Carries the turning shaft of a pair of track wheels under a side beam; two in every fourteen sit upside down on top of it. Datum: the shaft's axis and the track's middle plane.

- The beam is 80 mm square, and its tolerance varies the width. Its near face is 65 mm from the axis.
- Two M12 bolts cross it, 60 mm to each side along the beam and 21 mm beyond that face. Each clamps one beam wall only; a 20 mm sleeve passes the other wall and whatever lies outside it.
- Bearings have 47 mm outer rings, starting 33 mm from the middle. Each rests on a 1 mm shim and a 1.75 mm circlip. Seals of 50 x 7 mm start at 50 mm; 49 mm collar flanges run outside them.
- The wheels start at 64 mm. Guide horns pass 54 mm from the axis, or 44 mm at the upside-down ones.
- Load: 12 kN toward the beam.
- Mud; greased through an M8 x 1 nipple. 2,100 a year.

A barrel, a saddle and two cheeks in one piece, 2,100 times a year, call for a casting. Ductile iron takes the knocks. The sand mould parts along the barrel's axis, and the cheeks taper by 1.5° from there.

The saddle's floor bears on the beam, so the bolts don't carry the 12 kN. Its milled channel is 82 mm wide: one cheek is clamped to its wall, and the other stands free with 2 mm for the tube's tolerance. The clamped cheek has 13.5 mm holes and spot faces, the free one 20.5 mm holes for the sleeves.

The barrel is 60 mm thick and 125 mm long, which leaves 1.5 mm to each wheel and at least 14 mm to the horns. Circlip grooves, bearing seats and seal seats are bored from both ends. An 18 mm boss gives the nipple's thread more depth than the barrel's wall.

The part in CadQuery (millimetres):

```python
"""Roller housing. Its free cheek lies toward +x."""

import math
import cadquery as cq

DRAFT = 1.5  # of the sand castings, degrees
LEAD_IN = 1
BEARING_OD = 47
BEARING_BORE = BEARING_OD - 0.02
BEARING_U = 33
CLIP_T, GROOVE_D, GROOVE_W = 1.75, 49.5, 1.85  # DIN 472, 47 x 1.75: each outer ring is pressed home against one
SHIM_T = 1
GROOVE_U = BEARING_U - SHIM_T - CLIP_T
SEAL_OD = 50
SEAL_U = 50
BARREL_D, BARREL_U = 60, 62.5
NIPPLE_THREAD, NIPPLE_BOSS_D, NIPPLE_Y, NIPPLE_FILLET = 8, 18, 34, 2
BEAM = 80
HOUSING_DROP = 65
BOLT_HOLE = 13.5
CHEEK_PLAY, CHEEK_U, SPOT_U, SPOT_D = 2, 54, 51, 24
CHANNEL_W = BEAM + CHEEK_PLAY
SADDLE_BOLT_Y, SADDLE_BOLT_IN, EAR_R = 60, 21, 17
SADDLE_FLOOR, CAST_FILLET = 10, 4
SADDLE_BOLT_Z = HOUSING_DROP + SADDLE_BOLT_IN
SLEEVE_HOLE = 20.5


def slope(degrees):
    return math.tan(math.radians(degrees))


def turned(*profile):
    """A solid of revolution about z from (radius, z) points."""
    return cq.Workplane("XZ").polyline(profile).close().revolve(360, (0, 0, 0), (0, 1, 0))


def tangent(a, b):
    """The straight that runs clockwise from circle a to circle b, each (x, y, radius); a negative radius is passed on its other side."""
    heading = math.atan2(b[1] - a[1], b[0] - a[0]) + math.asin((b[2] - a[2]) / math.dist(a[:2], b[:2]))
    return [(x - r * math.sin(heading), y + r * math.cos(heading)) for x, y, r in (a, b)]


def wrap(workplane, *circles):
    """A closed line of straights and arcs, clockwise round the circles; a radius of 0 is a corner."""
    runs = [tangent(a, b) for a, b in zip(circles, circles[1:] + circles[:1])]
    line = workplane.moveTo(*runs[0][0])
    for (_, end), (leave, _), circle in zip(runs, runs[1:] + runs[:1], circles[1:] + circles[:1]):
        line = line.lineTo(*end)
        if circle[2]:
            line = line.tangentArcPoint(leave, relative=False)
    return line.close()


def bearing_bore():
    """What is bored out of a barrel, along z: two circlip grooves, the seats of bearings and seals, and the lead-ins."""
    r, seat = BEARING_BORE / 2, SEAL_OD / 2
    half = [(r, GROOVE_U), (GROOVE_D / 2, GROOVE_U), (GROOVE_D / 2, GROOVE_U + GROOVE_W), (r, GROOVE_U + GROOVE_W),
            (r, SEAL_U - LEAD_IN / 2), (r + LEAD_IN / 2, SEAL_U), (seat, SEAL_U), (seat, BARREL_U - LEAD_IN), (seat + LEAD_IN, BARREL_U), (0, BARREL_U)]
    return turned(*half, *[(a, -z) for a, z in reversed(half)])


def nipple_boss(stock):
    """Along z from the barrel's axis."""
    return turned((0, 0), (NIPPLE_BOSS_D / 2 + (NIPPLE_Y + stock) * slope(5), 0), (NIPPLE_BOSS_D / 2, NIPPLE_Y + stock), (0, NIPPLE_Y + stock))


def boss_foot(casting, centre):
    """The edges along which a nipple's boss meets its barrel."""
    return casting.edges("%BSPLINE").filter(lambda e: (e.positionAt(0.5) - cq.Vector(*centre)).Length < NIPPLE_BOSS_D * 2 / 3)


def housing_casting(stock=0):
    """The saddle and its barrel along x, parted at y = 0, with that much on the faces to be machined."""
    reach, lean = SADDLE_BOLT_Y + EAR_R + 1, slope(DRAFT)
    tip = CHEEK_U - reach * lean
    plan = (
        cq.Workplane("XY", origin=(0, 0, -2 * SADDLE_BOLT_Z))
        .polyline([(CHEEK_U, 0), (tip, reach), (-tip, reach), (-CHEEK_U, 0), (-tip, -reach), (tip, -reach)])
        .close()
        .extrude(4 * SADDLE_BOLT_Z)
    )
    casting = (
        wrap(cq.Workplane("YZ", origin=(-CHEEK_U, 0, 0)),
             (0, 0, BARREL_D / 2 - 5), (-SADDLE_BOLT_Y, SADDLE_BOLT_Z, EAR_R), (0, SADDLE_BOLT_Z + EAR_R + 2, 0),
             (SADDLE_BOLT_Y, SADDLE_BOLT_Z, EAR_R))
        .extrude(2 * CHEEK_U)
        .intersect(plan)
    )
    for way in (-1, 1):  # the window between the cheeks
        sections = []
        for y in (0, reach):
            top = HOUSING_DROP - SADDLE_FLOOR - (reach - y) * lean
            section = cq.Sketch().rect(BEAM - 2 * (reach - y) * lean, 2 * HOUSING_DROP).vertices().fillet(CAST_FILLET)
            sections.append(section.moved(cq.Location(cq.Vector(0, top - HOUSING_DROP, way * y))))
        casting = casting.cut(cq.Workplane("XZ").placeSketch(*sections).loft())
    barrel = cq.Workplane("XY").cylinder(2 * (BARREL_U + stock), BARREL_D / 2).rotate((0, 0, 0), (0, 1, 0), 90)

    def at_barrel(edge):
        p = edge.positionAt(0.5)
        return 0 <= p.z <= HOUSING_DROP and abs(p.x) <= CHEEK_U and abs(math.hypot(p.y, p.z) - BARREL_D / 2) < 0.05

    casting = casting.union(barrel).edges().filter(at_barrel).fillet(CAST_FILLET - 1)
    casting = casting.union(nipple_boss(stock).rotate((0, 0, 0), (1, 0, 0), -90))
    return boss_foot(casting, (0, BARREL_D / 2, 0)).fillet(NIPPLE_FILLET)


bolts = [(-SADDLE_BOLT_Y, SADDLE_BOLT_Z), (SADDLE_BOLT_Y, SADDLE_BOLT_Z)]

housing = (
    housing_casting()
    .cut(
        cq.Workplane("XY", origin=(CHEEK_PLAY / 2, 0, HOUSING_DROP))
        .box(CHANNEL_W, 4 * SADDLE_BOLT_Y, HOUSING_DROP, centered=(True, True, False))
    )
    .cut(bearing_bore().rotate((0, 0, 0), (0, 1, 0), 90))
    .cut(cq.Workplane("XZ").circle(NIPPLE_THREAD / 2).extrude(-NIPPLE_Y))
    .cut(cq.Workplane("YZ", origin=(-SPOT_U, 0, 0)).pushPoints(bolts).circle(SPOT_D / 2).extrude(-SPOT_U))
    .cut(cq.Workplane("YZ", origin=(-SPOT_U, 0, 0)).pushPoints(bolts).circle(BOLT_HOLE / 2).extrude(SPOT_U))
    .cut(cq.Workplane("YZ").pushPoints(bolts).circle(SLEEVE_HOLE / 2).extrude(CHEEK_U))
)

result = housing
```
